A small welding carriage has a hand opening in its nose roof, above the drive. This piece closes it against slag and flux dust. Sizes in mm from the middle of the screw pattern, x across and y along.

- It lies on a flat pad of 196.9 x 134.9, centred on the datum.
- Four M4 button-head screws at (±84, ±54).
- The opening is 64 x 84, centred at (36, -2).
- Four M6 cap screw heads, 10 across and 6 high, stand on the pad at x -65 and -25, y -38 and 18. They must stay within reach with the cover on.
- A hand may lean on it over the opening with 200 N.
- Hands touch its edges. 400 a year.

The job is a lid, so I keep it flat: one laser-cut blank that needs no tooling. Taking the 64 mm span of the opening as a simple strip, 200 N gives 200 x 64 / 4 = 3.2 N m. In 2 mm sheet 64 wide that is 75 MPa, well inside what 5052-H32 bears, and this alloy needs no paint here.

The plate is 196 x 134 with 6 mm corners, which keeps it on the flat of the pad. It overlaps the opening by at least 23 mm on every side, so dust has a long way to creep. The fixing holes are 4.5. Four 12 mm holes let the M6 heads stand through with 1 mm round them, so those screws can be checked without lifting the lid. Deburring takes the laser's edge off for the hands.

The part in CadQuery (millimetres):

```python
"""Nose cover, with its underside on z = 0. The middle of the screw pattern lies at x = 0, y = -184."""

import cadquery as cq

CLEAR = {3: 3.4, 4: 4.5, 5: 5.5, 6: 6.6, 8: 9, 10: 11, 12: 13}
BODY_FRONT = -265
NOSE_REAR = -103
PAD_W = 202
COVER_T = 2
NOSE_SCREWS = [(x, y) for x in (-84, 84) for y in (-238, -130)]
WORM_X = -45
CASE_RIBS = (-222, -166)
CASE_SCREWS = [(WORM_X + x, y) for x in (-20, 20) for y in CASE_RIBS]


def cover(ys, screws, width=PAD_W - 6):
    plate = (
        cq.Workplane("XY")
        .center(0, sum(ys) / 2)
        .rect(width, ys[1] - ys[0])
        .extrude(COVER_T)
        .edges("|Z")
        .fillet(6)
    )
    for d, places in screws.items():
        holes = cq.Workplane("XY").pushPoints(places).circle(d / 2).extrude(COVER_T)
        plate = plate.cut(holes)
    return plate


result = cover((BODY_FRONT + 14, NOSE_REAR - 14), {CLEAR[4]: NOSE_SCREWS, 12: CASE_SCREWS})
```
